Handle for a server drive tray: it plugs the drive in, unplugs it and pulls the tray out. 200,000 a year.

Shut position, from the hinge axis and mid-height:
- Hinge: 2.5 mm pin with a 2 mm tail, staked at the handle's underside; plastic knuckles reach 8.7 mm above and below, 4.5 mm round the axis. A 0.6 mm spring leg pushes the handle open.
- Bay wall: 7 mm right, 3 mm thick. A land reaches from level with the axis to 4.5 mm forward. Behind it are cutouts, 8 to 12 mm above and below. Draw the tray in there; push it out by 4 mm or more on the land's front edge. Each takes 60 N.
- Open stop: a flat face 3.7 mm from the axis, at 51°.
- Catch: nose tip 72.3 mm left, its rear face 5.9 mm forward.
- Room left of the hinge: 3.3 to 14.5 mm forward, 77 mm left, 12.5 mm up and down. The catch's housing slopes into it, from 5.3 mm forward at 70.8 mm left to 10.8 mm forward at 77.5 mm left. It is open at the catch, from 70.8 to 75.9 mm left, 5.6 mm up and down. From 11.3 mm up, a lip reaches 5 mm forward.
- Air through it: 500 mm².
- Pull: 50 N straight out at the free end, open.

Claws, heels, hook and air windows in one strong piece point to a zinc die casting, painted.

Two lugs straddle the knuckles. Each ends in a claw that reaches 9.1 mm right of the axis and bears on the back of the land. Two heels on the bar swing onto the land's front edge. At 51° their slanted faces lie flat on it, and the tray has moved 4.8 mm. The lugs' flat backs then meet the stop.

Open, the free end is 40 mm to the side of the axis, so 50 N gives 2,000 N mm. Each lug takes half on a section 2.5 mm thick and at least 7.4 mm wide, less the pin hole: about 46 MPa. The strips above and below the window next to the hinge take more: 31 mm to the side of the pull, they carry 1,550 N mm on a section modulus of 16.5 mm³ for the two, about 94 MPa. A common plastic would yield there; die-cast zinc does so only at about 200 MPa.

Four windows, 10.5 x 14.1 mm at the rear, pass 585 mm² of air. A hook at the free end laps the catch by 1.5 mm, with a ramp behind. The thick pad by the hinge is cored from the rear, where the spring's leg lies. The pin holes are drilled after casting, in line.

The part in FreeCAD (millimetres):

```python
"""Lever, drawn shut. x runs right, y to the rear, z up. The hinge axis stands at PIVOT in x and y; mid-height is z = MID."""

import FreeCAD as App
import Part
from FreeCAD import Vector
from math import cos, radians, sin, tan

DRIVE_BASE = 1.7
HEIGHT = DRIVE_BASE + 26.1  # height of the tray
MID = HEIGHT / 2
RAIL_X = 53.2
RIB_Y = -5.8
CATCH_TIP = -25.8
CATCH_FACE = -8.4
PIVOT, OPEN = (46.5, -2.5), 51
LEVER_X, PAD_Y, PAD_HALF, GRILLE_Y, LEVER_BACK, LEVER_HALF = (-30, RAIL_X), -14, 6.6, -11.2, -8, 11.6
WINDOW_X, WINDOW_PITCH, WINDOW_W, WINDOW_H = 1.3, 13.15, 11, 14.6
CAST_DRAFT = 2
LUG_R, LUG_HALF, HOOK_W, HOOK_LAP = 3.7, 8.9, 1.4, 1.5
CLAW_X = RAIL_X + 2.4  # the claws swing in behind the land and draw the tray in from as far as 5.3 out
HEEL_X, HEEL_HALF, HEEL_FACE = 51.3, 7.2, 2.2  # the heels swing onto the land's front edge and push the tray out by 4.8, within the claws' reach; the upper one is like the lower
HEEL_TIP = (HEEL_X + HEEL_FACE * cos(radians(OPEN)), LEVER_BACK - HEEL_FACE * sin(radians(OPEN)))  # their faces lie flat on the land when the lever is open
PIN_D = 2.5
PIN_TAIL = 2


def at_x(x):
    """Placement in (y, z); it extrudes to the right."""
    return App.Placement(Vector(x, 0, 0), App.Rotation(Vector(1, 1, 1), 120))


def at_y(y):
    """Placement in (x, z); it extrudes toward the front."""
    return App.Placement(Vector(0, y, 0), App.Rotation(Vector(1, 0, 0), 90))


def at_z(z):
    return App.Placement(Vector(0, 0, z), App.Rotation())


def outline(*points):
    """A polygon; a third number rounds that corner."""
    corners = [Vector(p[0], p[1], 0) for p in points]
    runs = []  # the points at which each corner starts, peaks and ends
    for i, corner in enumerate(corners):
        if len(points[i]) == 2:
            runs.append([corner])
            continue
        radius = points[i][2]
        back = (corners[i - 1] - corner).normalize()
        ahead = (corners[(i + 1) % len(corners)] - corner).normalize()
        half = back.getAngle(ahead) / 2
        reach = radius / tan(half)
        peak = corner + (back + ahead).normalize() * (radius / sin(half) - radius)
        runs.append([corner + back * reach, peak, corner + ahead * reach])
    edges = []
    for i, run in enumerate(runs):
        edges.append(Part.LineSegment(runs[i - 1][-1], run[0]).toShape())
        if len(run) == 3:
            edges.append(Part.Arc(*run).toShape())
    return Part.Wire(edges)


def both(*points):
    """Points (u, height above the middle), and their mirror images below it."""
    return [(u, MID + h, *r) for u, h, *r in points] + [(u, MID - h, *r) for u, h, *r in reversed(points)]


def rounded_rect(x, width, height, radius):
    """Rectangle about (x, MID)."""
    return outline(*both((x - width / 2, height / 2, radius), (x + width / 2, height / 2, radius)))


def prism(placement, wire, length):
    solid = Part.Face(wire).extrude(Vector(0, 0, length))
    solid.Placement = placement
    return solid


def loft(placement, near, far, length, ruled):
    far.translate(Vector(0, 0, length))
    solid = Part.makeLoft([near, far], True, ruled)
    solid.Placement = placement
    return solid


LEVER_REAR = [(LEVER_X[0], PAD_Y + 1), (-22.5, LEVER_BACK), (-18.5, RIB_Y), (27.5, RIB_Y), (28, LEVER_BACK), (HEEL_X, LEVER_BACK), HEEL_TIP]
HOOK_X, HOOK_Y, HOOK_HALF = CATCH_TIP + 0.4, CATCH_FACE + 0.5, 3  # the hook passes the catch by 0.5 before the lever stops
POCKET_Y = PAD_Y + 1.7


def lever_bar():
    """The lever's bar: a bevelled section."""
    left, right = LEVER_X
    section = outline(*both(
        (PAD_Y, PAD_HALF), (PAD_Y + LEVER_HALF - PAD_HALF, LEVER_HALF), (LEVER_BACK, LEVER_HALF),
        (LEVER_BACK, LUG_HALF - 0.3, 0.4), (RIB_Y, LUG_HALF - 0.5),
    ))
    plan = outline(
        (46.5, PAD_Y, 1), (29.3, PAD_Y, 1), (25, GRILLE_Y, 1), (-23, GRILLE_Y, 1), (-26.8, PAD_Y, 1),
        (left, PAD_Y), *LEVER_REAR,
    )
    # notch between the heels
    depth = LEVER_BACK - PAD_Y
    grow = depth * tan(radians(CAST_DRAFT))
    notch = loft(
        at_y(LEVER_BACK),
        outline(*both((HEEL_X, HEEL_HALF, 0.8), (right + 1, HEEL_HALF))),
        outline(*both((HEEL_X - grow, HEEL_HALF + grow, 0.8 + grow), (right + 1, HEEL_HALF + grow))),
        depth, True,
    )
    return (
        prism(at_x(left), section, right - left)
        .common(prism(at_z(0), plan, HEIGHT))
        .cut(notch)
    )


def lever_windows():
    depth = RIB_Y - PAD_Y
    grow = depth * tan(radians(2.5))
    width, height = WINDOW_W - 0.5, WINDOW_H - 0.5
    windows = []
    for i in range(4):
        x = WINDOW_X + (i - 1.5) * WINDOW_PITCH
        windows.append(loft(
            at_y(RIB_Y),
            rounded_rect(x, width, height, 1.4),
            rounded_rect(x, width + 2 * grow, height + 2 * grow, 1.4 + grow),
            depth, True,
        ))
    return Part.makeCompound(windows)


def lever_pocket():
    """Coring behind the label pad, in which the spring's leg lies."""
    pocket = loft(
        at_y(LEVER_BACK),
        outline(*both((28.6, LUG_HALF), (50, LUG_HALF))),
        outline(*both((30, PAD_HALF - 0.7), (45.8, PAD_HALF - 0.7))),
        LEVER_BACK - POCKET_Y, False,
    )
    return pocket.makeFillet(0.8, [e for e in pocket.Edges if e.CenterOfMass.y < LEVER_BACK - 0.01])


drilled = True

x, y = PIVOT
throat = LEVER_BACK + (HEEL_X - x - LUG_R) * tan(radians(OPEN))  # the heel's face runs on into the lug

# label recess
recess = prism(at_y(PAD_Y), rounded_rect(38, 14, 8, 0.6), -0.3)

# hook for the catch, with a ramp behind
hook = prism(at_z(MID - HOOK_HALF), outline(
    (HOOK_X, GRILLE_Y), (HOOK_X + HOOK_W, GRILLE_Y), (HOOK_X + HOOK_W, HOOK_Y + 1.7), (HOOK_X - 0.6, HOOK_Y + 1.7),
    (CATCH_TIP - HOOK_LAP, HOOK_Y + 0.6), (CATCH_TIP - HOOK_LAP, HOOK_Y), (HOOK_X, HOOK_Y),
), 2 * HOOK_HALF)

# pivot lugs, each with a claw for the bay's wall
lug_outline = outline(
    (x - LUG_R, LEVER_BACK, 1.5), (x - LUG_R - 2, LEVER_BACK), (x, LEVER_BACK - 0.5), (HEEL_X, LEVER_BACK),
    (x + LUG_R, throat, 2), (x + LUG_R, y, 3.3),
    (CLAW_X, y, 0.4), (CLAW_X, y + 2.2, 0.5), (CLAW_X - 1.3, y + LUG_R, 1), (x - LUG_R, y + LUG_R, LUG_R - 0.05),
)
spread = 10 * tan(radians(CAST_DRAFT))
gap = prism(
    at_x(x - 15),
    outline(*both((LEVER_BACK - 10, LUG_HALF - spread), (LEVER_BACK + 10, LUG_HALF + spread))),
    30,
)
lugs = prism(at_z(MID - LEVER_HALF), lug_outline, 2 * LEVER_HALF).cut(gap)

part = lever_bar().cut(lever_windows()).cut(lever_pocket()).cut(recess).fuse(hook).fuse(lugs)
if drilled:
    for d, way in ((PIN_D, 1), (PIN_TAIL, -1)):
        part = part.cut(Part.makeCylinder(d / 2 + 0.025, LEVER_HALF, Vector(x, y, MID), Vector(0, 0, way)))

result = part.removeSplitter()
Part.show(result)
```
